In each power terminal of our plug, two M8 screws clamp a fine-stranded copper core of 16 to 50 mm². Turning directly on the strands, they would cut them. Please design a piece that goes between.

The core lies in a 12 mm round bore, 27 mm deep. From the barrel's rear face, the screws stand 8 and 20 mm in, and they move across the bore by up to 7.8 mm. With the screws backed off, a 50 mm² core must slide in underneath. Loose strands should stay under the piece.

It must not fall out while the plug is being wired, and the fitter should be able to lift it. Behind the barrel's face there is a 1 mm gap before an insulating cover, 4.8 mm wide and open towards the screws' side, reaching 14 mm from the barrel's centre. The bore's centre is 2.5 mm beyond the barrel's, away from the screws.

There are five terminals in a plug, so 100,000 a year.

At 100,000 a year a thin bent piece belongs in a progressive die. The strip is 0.6 mm phosphor bronze, which is strong and bends well; the plates are tinned afterwards.

The middle is a flat strip 4 mm wide. It reaches 26 mm into the barrel, so both screws bear on it.

Along each side a 1.4 mm wing turns down by 30° and gathers the strands. Raised against the top of the bore, the wings' edges lie 5.9 mm from its centre. They are as wide as the 6 mm radius lets them be, and the rest of the bore stays open for the core.

At the rear the strip bends square into a tail, 11 mm long, which runs in the gap between barrel and cover. It keeps the plate captive and lifts it. All bends have a 1.8 mm inside radius, three times the thickness.

The part in FreeCAD (millimetres):

```python
"""Pressure plate. It keeps the turning screws off the strands, which its wings gather; its tail is captive behind the barrel and lifts it.

It is drawn raised, in its place in the plug: x runs from the barrel's axis towards the screws, and z from the plug's cable entry
into the barrel, whose rear face is at z = 162.
"""

import FreeCAD as App
import Part
from FreeCAD import Vector
from math import cos, radians, sin, tan

PLAY = 0.2
BARREL_END = 162
WIRE_DEPTH = 27
PLATE_T, PLATE_BEND_R, PLATE_W, PLATE_X = 0.6, 1.8, 4, 2.5  # pressure plate; the screws bear on it at this x
WING_W, WING_L, WING_ANGLE, TAIL_L = 1.4, 23, 30, 11
PLATE_FRONT, TAIL_Z = BARREL_END + WIRE_DEPTH - 1, BARREL_END - PLAY


def outline(*corners):
    """A closed face in XY through (u, v) or (u, v, corner radius)."""
    points = [Vector(c[0], c[1], 0) for c in corners]
    bends = []
    for i, corner in enumerate(corners):
        point = points[i]
        if len(corner) == 2:
            bends.append([point])
            continue
        radius = corner[2]
        before = (points[i - 1] - point).normalize()
        after = (points[(i + 1) % len(points)] - point).normalize()
        half_angle = before.getAngle(after) / 2
        start = point + before * (radius / tan(half_angle))
        middle = point + (before + after).normalize() * (radius / sin(half_angle) - radius)
        end = point + after * (radius / tan(half_angle))
        bends.append([start, middle, end])
    edges = []
    for i, bend in enumerate(bends):
        edges.append(Part.LineSegment(bends[i - 1][-1], bend[0]).toShape())
        if len(bend) == 3:
            edges.append(Part.Arc(*bend).toShape())
    return Part.Face(Part.Wire(edges))


turn, half, inner, outer = radians(WING_ANGLE), PLATE_W / 2, PLATE_BEND_R, PLATE_BEND_R + PLATE_T
x, y = PLATE_X - outer * (1 - cos(turn)) - WING_W * sin(turn), half + outer * sin(turn) + WING_W * cos(turn)
under, back = PLATE_X - PLATE_T, TAIL_Z - PLATE_T
wing = [(PLATE_X, half + outer * tan(turn / 2), outer), (x, y), (x - PLATE_T * cos(turn), y - PLATE_T * sin(turn)),
        (under, half + inner * tan(turn / 2), inner)]

wings = outline(*wing, *[(c[0], -c[1], *c[2:]) for c in reversed(wing)])
wings = wings.translated(Vector(0, 0, PLATE_FRONT - WING_L)).extrude(Vector(0, 0, WING_L))

tail = outline((under, PLATE_FRONT - WING_L), (under, back, outer), (PLATE_X + TAIL_L, back), (PLATE_X + TAIL_L, TAIL_Z),
               (PLATE_X, TAIL_Z, inner), (PLATE_X, PLATE_FRONT - WING_L))
tail = tail.rotated(Vector(0, 0, 0), Vector(1, 0, 0), 90)
tail = tail.translated(Vector(0, -half, 0)).extrude(Vector(0, PLATE_W, 0))

result = wings.fuse(tail).removeSplitter()
Part.show(result)
```
